A gripper turns a door in its own plane. This plate carries the turning bearing and the gearbox that drives it. Datum: roll axis on the rear face; x sideways, y up.

- Behind it: two steel levers 9.5 mm thick, outer faces 97.3 mm apart, from y = −97 to 25.
- In front: a crossed roller bearing, 120 mm outside, 15 mm thick, with eight M5 × 16 screws on a 105 mm circle that reach 6.4 mm past it. Its inner ring, 85 mm across, turns.
- Gearbox from behind, centred at (0, 110): spigot 54.94 × 3 mm, body 96 mm, four M8 screws on a 70 mm circle at 45°.
- Its pinion meshes with a wheel on the bearing, module 2.5, 0.2 mm backlash.
- A gear hood takes 4.2 mm screws from behind at (±59, 85).
- Load: 200 kg, 224 mm in front. Twelve a year.

Gear mesh is the delicate point: with 0.2 mm backlash the two centres must hold 110 mm closely. So one plate locates both. After it is welded to the levers, the bearing's recess, 120.03 mm, and the gearbox's 55 mm bore are cut in one holding, and welding warp cannot shift them. The eight M5 holes are drilled and tapped then too, from the front: four of them, at (±48.5, ±20.1), lie where the levers' outer welds run, which would spoil threads cut earlier.

The plate is 12.7 mm of S355. The recess is 3.2 mm deep and leaves 9.5 mm, more than the M5 screws reach. The door's 1.96 kN at 224 mm makes 440 Nm, and the most loaded screw pulls 4 × 440 Nm / (8 × 105 mm) = 2.1 kN, light work for M5. An 88 mm bore keeps the plate off the turning inner ring.

Its outline wraps what it holds: 94 mm radius round the bearing, 50 mm round the gearbox, and a foot that reaches y = −100, just past the levers' ends, for their welds. It is laser-cut and tumbled.

CAD program (CadQuery, mm):

```python
"""Front plate."""

import math
import cadquery as cq


def polar(radius, degrees):
    return radius * math.cos(math.radians(degrees)), radius * math.sin(math.radians(degrees))


def circle_of(pcd, count, start=0):
    return [polar(pcd / 2, start + 360 * k / count) for k in range(count)]


def shifted(points, centre):
    return [(x + centre[0], y + centre[1]) for x, y in points]


T10 = 9.53
T13 = 12.7
CLEAR = {3: 3.4, 4: 4.5, 5: 5.5, 6: 6.6, 8: 9, 10: 11, 12: 13.5, 16: 17.5, 20: 22}  # clearance holes
PILOT_PLAY = 0.06
MODULE = 2.5
PINION_TEETH = 22
WHEEL_TEETH = 66
PINION_AT = (0, MODULE * (PINION_TEETH + WHEEL_TEETH) / 2)
FRONT_BORE = 88
FRONT_PLATE = [(*PINION_AT, 50), (0, 0, 94), (-45, -80, 20), (45, -80, 20), (0, 0, 94)]
ACTUATOR_SCREWS = circle_of(70, 4, 45)
ACTUATOR_SPIGOT = (55, 3)
HOOD_SCREWS = [(-59, 85), (59, 85)]
RING_OD = 120
RING_OUTER = circle_of(105, 8, 22.5)
RING_Z, RING_RECESS = T10, RING_OD + PILOT_PLAY / 2  # the floor and the diameter of the bearing's recess in the front plate


def belt(wheels):
    """The outline that a belt takes, anticlockwise, round circles (x, y, radius); a negative radius is a hollow."""
    ways = [math.degrees(math.atan2(b[1] - a[1], b[0] - a[0]) - math.asin((b[2] - a[2]) / math.dist(a[:2], b[:2]))) for a, b in zip(wheels, wheels[1:] + wheels[:1])]
    arcs = []
    for (x, y, radius), before, after in zip(wheels, ways[-1:] + ways, ways):
        wrap = (after - before) % 360 if radius > 0 else -((before - after) % 360)
        arcs.append(shifted([polar(radius, before + wrap * share - 90) for share in (0, 0.5, 1)], (x, y)))
    outline = cq.Workplane("XY").moveTo(*arcs[-1][2])
    for start, middle, end in arcs:
        outline = outline.lineTo(*start).threePointArc(middle, end)
    return outline.close()


def make_front_plate():
    """The bearing's recess and the bore for the gearbox's spigot set the gears' distance."""
    return (
        belt(FRONT_PLATE)
        .extrude(T13)
        .faces(">Z")
        .workplane(origin=(0, 0, T13))
        .cboreHole(FRONT_BORE, RING_RECESS, T13 - RING_Z)
        .pushPoints(RING_OUTER)
        .hole(5)
        .pushPoints([PINION_AT])
        .hole(ACTUATOR_SPIGOT[0])
        .pushPoints(shifted(ACTUATOR_SCREWS, PINION_AT))
        .hole(CLEAR[8])
        .pushPoints(HOOD_SCREWS)
        .hole(CLEAR[4])
    )


result = make_front_plate()
```
